An operator drops a board fixture on to two locating pins that the fixture itself hides. Something at each corner must guide it there.

- Fixture: 132 x 164 mm, 18 mm thick, corners of 3 mm radius, about 0.5 kg with its board.
- The pins fix the final position; the guides must stay 0.2 mm off the fixture's sides once it is seated.
- The pins stand 5.5 mm above the base plate. The guides should catch the fixture before the pins do.
- The base plate is 8 mm thick and reaches at least 16 mm past the fixture on every side. It can be drilled and tapped.
- Handles occupy the middle 86 mm of the fixture's long sides.
- Loaded by hand all day, with occasional knocks.
- Four per machine, 1,200 a year.

One L-shaped piece guides two sides at once, and the same piece fits all four corners. Its legs run 16 mm along the fixture, far from the handles, and are 10 mm wide, which stays on the base plate.

It is 6 mm high, 0.5 mm more than the pins. When the fixture meets them, the stops already hold it within 1.7 mm of its place. A 2 mm bevel along the inner top edges catches a fixture that arrives up to about 2 mm off. Below the bevel the faces are upright, and the 0.2 mm gap leaves the final position to the pins.

The inner corner has a 2 mm radius. The fixture's own is 3 mm, so between the upright faces the corner never touches first. The bevel widens the radius to 4 mm at the top, so in its upper 1 mm a fixture pushed into the corner does touch there first, and slides down the same 45 degree slope.

Two countersunk M3 screws, one in each leg, stop it turning under a knock and leave nothing standing above the top. I mill it from 6061 and anodise it, because the fixture rubs there at every load.

The model, in OpenSCAD:

```openscad
// Corner stop. Its bevel leads the fixture on to the base plate's pins.

$fn = 96;
eps = 0.01;

SCREW = 3;
CLEARANCE = 3.4;
STOP_LEG = 16;
STOP_W = 10;
STOP_T = 6;
STOP_R = 2;
STOP_SCREWS = [[-10, 6], [6, -10]];
STOP_LEAD_IN = 2;

// The plate's outline, before the inner corner is taken out.
module outline() {
    hull() {
        translate([-STOP_LEG, -STOP_LEG]) square(1);
        translate([1 - STOP_LEG, STOP_W - 1]) circle(1);
        translate([STOP_W - 2, STOP_W - 2]) circle(2);
        translate([STOP_W - 1, 1 - STOP_LEG]) circle(1);
    }
}

// The space inside the corner, rounded at the origin; r1 and r2 slope its walls.
module inner_corner(h, r1, r2) {
    far = 3 * STOP_LEG;
    hull()
        for (p = [[0, 0], [-far, 0], [0, -far]])
            translate([p[0] - STOP_R, p[1] - STOP_R, 0])
                cylinder(h = h, r1 = r1, r2 = r2);
}

// A 90 degree countersink or lead-in from d down to the bore, its top at z = 0.
module sink(d, bore) {
    depth = (d - bore) / 2;
    translate([0, 0, -depth])
        cylinder(h = depth + eps, r1 = bore / 2, r2 = d / 2 + eps);
}

module countersunk(m, bore, depth) {
    translate([0, 0, -depth - eps])
        cylinder(h = depth + 2 * eps, d = bore);
    sink(2.24 * m, bore); // ISO 10642
}

difference() {
    linear_extrude(STOP_T) outline();

    translate([0, 0, -eps])
        inner_corner(STOP_T + 2 * eps, STOP_R, STOP_R);

    // lead-in along the inner edges
    translate([0, 0, STOP_T - STOP_LEAD_IN - eps])
        inner_corner(STOP_LEAD_IN + 2 * eps, STOP_R - eps, STOP_R + STOP_LEAD_IN + eps);

    for (p = STOP_SCREWS)
        translate([p[0], p[1], STOP_T])
            countersunk(SCREW, CLEARANCE, STOP_T);
}
```
